The metal bridge that carries a switch's rear shaft bearing must not float electrically. This part earths it. It lies buried in the epoxy tank, joins an earth terminal to a brass insert under the bridge, and carries no load current.

Datum is the floor of a 4.2 mm hole in the terminal, which runs level toward the rear. The insert is a 14 mm upright hexagon. Its axis is 176 mm rearward and 80 mm inward of the datum, and its rear flat, 8 mm wide, is at 183 mm. Both ends are soldered before casting, at one level.

The part must stay inside the resin. The wall lies from about 6 mm inward to 6 mm outward of the datum. From 96 mm rearward it curves round a centre 124 mm inward, with radii of 118 and 130 mm. Beyond 154 mm rearward, solid resin reaches inward past the insert. Quantity: 600 a year.

With no load current to carry, the section follows from the joints. Soft copper strip, 4 x 1 mm, has a diagonal of 4.12 mm and so just enters the 4.2 mm hole. Its wide face lies flat on the insert's 8 mm flat.

The route needs one bend. A sharp corner would stand √(87² + 124²) = 151 mm from the centre of the tank's round end, well outside the 130 mm wall. A centreline radius of 75 mm keeps the strip within about 126 mm there, with 3 mm or more of resin outside it. It then passes into the solid resin round the insert.

The strip starts at the floor of the hole, runs straight for about 108 mm, turns 90° and ends 3 mm past the insert's axis. That laps it over about 7 mm of the flat for the solder. Both ends are at one level, so it is bent in one plane only.

CAD program (CadQuery, mm):

```python
"""Bridge bond. The datum, the floor of the terminal's hole, lies at (354, 124, 0); x runs rearward, y outward, z up."""

import cadquery as cq

POLE_PITCH = 350
BOND_W = 4
BOND_T = 1
REAR_BOND_Y = 124
REAR_BOND_R = 75
BOND_HOLE_X = 4
BOND_LAP = 3
BRIDGE_X = 530
BRIDGE_SCREW_Y = 44
INSERTS = {4: (8, 14, 8), 8: (14, 26, 18)}  # across flats, length, thread depth
REAR_BOND_START_X, REAR_BOND_END = POLE_PITCH + BOND_HOLE_X, (BRIDGE_X + INSERTS[8][0] / 2, BRIDGE_SCREW_Y - BOND_LAP)


def make_bridge_bond():
    """Soldered into the last earth terminal, and on a flat of the bearing bridge's insert."""
    start, (flat, end) = REAR_BOND_START_X, REAR_BOND_END
    inner, outer = REAR_BOND_Y - BOND_T / 2, REAR_BOND_Y + BOND_T / 2
    bend_x = flat + BOND_T / 2 - REAR_BOND_R
    bend_y = REAR_BOND_Y - REAR_BOND_R
    return (
        cq.Workplane("XY")
        .moveTo(start, inner)
        .lineTo(bend_x, inner)
        .tangentArcPoint((flat, bend_y), relative=False)
        .lineTo(flat, end)
        .lineTo(flat + BOND_T, end)
        .lineTo(flat + BOND_T, bend_y)
        .tangentArcPoint((bend_x, outer), relative=False)
        .lineTo(start, outer)
        .close()
        .extrude(BOND_W / 2, both=True)
    )


result = make_bridge_bond()
```
